A wrapping machine pinches film between two driven wheels. This arm carries one wheel's shaft and swings it clear for threading. 600 a year, for two stations.

Datum: wheel axis; x along the film, y toward the fixed wheel, z = 0 on the mounting plate.

- Two 15 × 32 × 9 bearings, at z 1 to 10 and 67 to 76.
- Pivot: greased 15.95 mm steel pin at (55, 22), its head's underside at z 76.1.
- A 16 mm spring presses toward +y on a seat at x −16, y −18. Its height is z 63 at one station and 52 at the other. Force: up to 145 N working, 180 N open.
- A bronze cam, full height, near x 110. Its crown stands at y −22.2 when shut and reaches −19 when opening; the wheel must then move at least 2 mm.
- At the station with the spring at z 52, a heater stool stands on top, held at (±24, 0) by M4 screws.
- Keep clear: fixed block beyond y 55, pillar beyond x −41.

The arm has to hold two bearings in line, turn on a steel pin and take a rubbing cam. Cast iron runs well against both when greased, and 600 a year pays for a pattern. The casting is parted at half height with 1° of draft, then faced to 75.9 mm, which leaves it free under the pin's head.

The bearing seats open from opposite faces into a 25 mm through bore. The second side is set from that bore, so the seats line up. The outline leaves 7 mm of iron beside the bearings, about 4 mm where the spring's seat passes the upper one, and about 6 mm at the pivot.

The spring seat is a slot 17 mm wide and 6 mm deep, running from z 52 to 63, so one casting serves both stations. The cam face is milled at y −21.5. That leaves 0.7 mm of air when shut, so the spring alone sets the pinch. The cam's 2.5 mm push, 54 mm from the pivot, opens the wheel by about as much.

The model, in build123d:

```python
"""Swing arm."""

import math
from build123d import *

SIDES = (-1, 1)  # below and above the parting plane
COARSE = {3: 0.5, 4: 0.7, 5: 0.8, 6: 1, 8: 1.25, 10: 1.5, 12: 1.75, 16: 2, 20: 2.5}  # ISO 261
TAP_DRILL = {3: 2.5, 4: 3.3, 5: 4.2, 6: 5, 8: 6.8, 10: 8.5, 12: 10.2, 16: 14, 20: 17.5}  # ISO 2306
PRESS = 0.012  # m5, the interference of a bearing's ring
BEARINGS = {6001: (12, 28, 8), 6002: (15, 32, 9), 6004: (20, 42, 12), 6205: (25, 52, 15)}  # ISO 15
BEARING_SEATS = {number: outside - PRESS for number, (_, outside, _) in BEARINGS.items()}  # M7
CUT = Mode.SUBTRACT
RIGHT = (1, 0, 0)
REAR = (0, 1, 0)
UP = (0, 0, 1)
ALONG = {"X": RIGHT, "Y": REAR, "Z": UP}
CENTRE = [(0, 0)]


def point(axis, at, place):
    u, v = place
    return {"X": (at, u, v), "Y": (u, at, v), "Z": (u, v, at)}[axis]


def across(axis, at):
    return {"X": Plane.YZ.offset(at), "Y": Plane.XZ.offset(-at), "Z": Plane.XY.offset(at)}[axis]


def outline(corners):
    """A sketch through corners (u, v) or (u, v, radius)."""
    spots, stops = [Vector(c[0], c[1]) for c in corners], []
    for k, (here, corner) in enumerate(zip(spots, corners)):
        radius = corner[2] if len(corner) > 2 else 0
        back, on_ = (spots[k - 1] - here).normalized(), (spots[(k + 1) % len(spots)] - here).normalized()
        half = math.radians(back.get_angle(on_)) / 2
        stops.append((here + back * radius / math.tan(half), here + (back + on_).normalized() * (radius / math.sin(half) - radius), here + on_ * radius / math.tan(half)) if radius else (here,))
    with BuildSketch(mode=Mode.PRIVATE) as sketch:
        with BuildLine():
            for before, stop in zip(stops[-1:] + stops, stops):
                if (stop[0] - before[-1]).length > 1e-6:
                    Line(before[-1], stop[0])
                if len(stop) > 1:
                    ThreePointArc(*stop)
        make_face()
    return sketch.sketch


def prism(axis, start, end, corners, mode=Mode.ADD):
    """Extrudes an outline, or a sketch, along an axis."""
    start, end = sorted((start, end))
    extrude(across(axis, start) * (outline(corners) if isinstance(corners, list) else corners), end - start, ALONG[axis], mode=mode)


def block(x0, x1, y0, y1, z0, z1, mode=Mode.ADD):
    with Locations(((x0 + x1) / 2, (y0 + y1) / 2, (z0 + z1) / 2)):
        Box(abs(x1 - x0), abs(y1 - y0), abs(z1 - z0), mode=mode)


def boss(axis, start, end, diameter, places=CENTRE, mode=Mode.ADD):
    with Locations(*[on(point(axis, (start + end) / 2, p), ALONG[axis]) for p in places]):
        Cylinder(diameter / 2, abs(end - start), mode=mode)


def drill(axis, start, end, diameter, places=CENTRE):
    boss(axis, start, end, diameter, places, CUT)


def tap(axis, start, end, diameter, places=CENTRE):
    """A blind thread from the face at start, its core drilled three pitches deeper."""
    drill(axis, start, end, diameter, places)
    drill(axis, start, end + math.copysign(3 * COARSE[diameter], end - start), TAP_DRILL[diameter], places)


def countersunk(axis, start, end, diameter, mouth, places=CENTRE):
    """A hole that opens at 90 degrees to mouth, in the face at start."""
    drill(axis, start, end, diameter, places)
    with Locations(*[on(point(axis, start, p), point(axis, math.copysign(1, end - start), (0, 0))) for p in places]):
        Cone(mouth / 2, diameter / 2, (mouth - diameter) / 2, align=(Align.CENTER, Align.CENTER, Align.MIN), mode=CUT)


def bearing_seat(axis, start, end, number, places=CENTRE):
    """The bore for an outer ring, with a lead-in at start."""
    countersunk(axis, start, end, BEARING_SEATS[number], BEARING_SEATS[number] + 1, places)


def slot(axis, start, end, width, first, last, mode=CUT):
    """A slot with round ends, from centre to centre."""
    with BuildSketch(mode=Mode.PRIVATE) as sketch:
        SlotCenterPoint(((first[0] + last[0]) / 2, (first[1] + last[1]) / 2), last, width)
    prism(axis, start, end, sketch.sketch, mode)


def on(at, z=UP, x=None):
    """The place of a piece whose own z, and x, point these ways."""
    return Location(Plane(at, x or (RIGHT if abs(Vector(z).Z) > 0.99 else UP if abs(Vector(z).Z) < 1e-9 else REAR), z))


FIN_RADIUS = 40
STATIONS = {"pulling": 254, "sealing": 481}  # x of the wheel pairs
NIP_KNOBS = {"pulling": (238, 751), "sealing": (465, 740)}
ARM_PIVOT = 55
LEVER_PIVOT = 110
CAM_FACE = -21.5
ARM_PIVOT_Y = -18  # y from the nip, which lies 40 beyond the wheel's axis; near it, so that the gears between the two wheels' shafts part with little turning
FIN_PLATE_Z = (678, 688)
FIN_BLOCK_TOP = 764
HEATER_SCREWS = [(-24, 0), (24, 0)]
NIP_SEAT_Y = -58
FIN_BLOCK_HEIGHT = FIN_BLOCK_TOP - FIN_PLATE_Z[1]
PIVOT_BORE = 16
ARM_PLAY = 0.1


def fin_spindle_bore(bottom=0):
    """Seats for two bearings 6002, and the heater's screws."""
    drill("Z", 0, FIN_BLOCK_HEIGHT, 25)
    bearing_seat("Z", bottom, 10, 6002)
    bearing_seat("Z", FIN_BLOCK_HEIGHT, FIN_BLOCK_HEIGHT - 9, 6002)
    tap("Z", FIN_BLOCK_HEIGHT, FIN_BLOCK_HEIGHT - 10, 4, HEATER_SCREWS)


def swing_arm_casting(stock=0):
    """Parted at half its height; stock is left on both faces."""
    corners = [(-30, -24, 3), (LEVER_PIVOT + 15, -24, 3), (LEVER_PIVOT + 15, -6, 3), (ARM_PIVOT + 12, 37, 10), (ARM_PIVOT - 12, 37, 10), (ARM_PIVOT - 25, 24, 12), (-30, 24, 3)]
    with BuildPart() as casting:
        for s in SIDES:
            extrude(Pos(0, 0, (FIN_BLOCK_HEIGHT + ARM_PLAY) / 2) * outline(corners), s * ((FIN_BLOCK_HEIGHT - ARM_PLAY) / 2 + stock), taper=1)
    return casting.part


with BuildPart() as arm:
    add(swing_arm_casting())
    fin_spindle_bore(ARM_PLAY)
    drill("Z", 0, FIN_BLOCK_HEIGHT, PIVOT_BORE, [(ARM_PIVOT, ARM_PIVOT_Y + FIN_RADIUS)])
    slot("Y", -24, NIP_SEAT_Y + FIN_RADIUS, 17, *[(NIP_KNOBS[name][0] - x, NIP_KNOBS[name][1] - FIN_PLATE_Z[1]) for name, x in STATIONS.items()])  # the spring's seat
    block(LEVER_PIVOT - 15, LEVER_PIVOT + 20, -30, CAM_FACE, 0, FIN_BLOCK_HEIGHT, CUT)  # the cam's face

result = arm.part
```
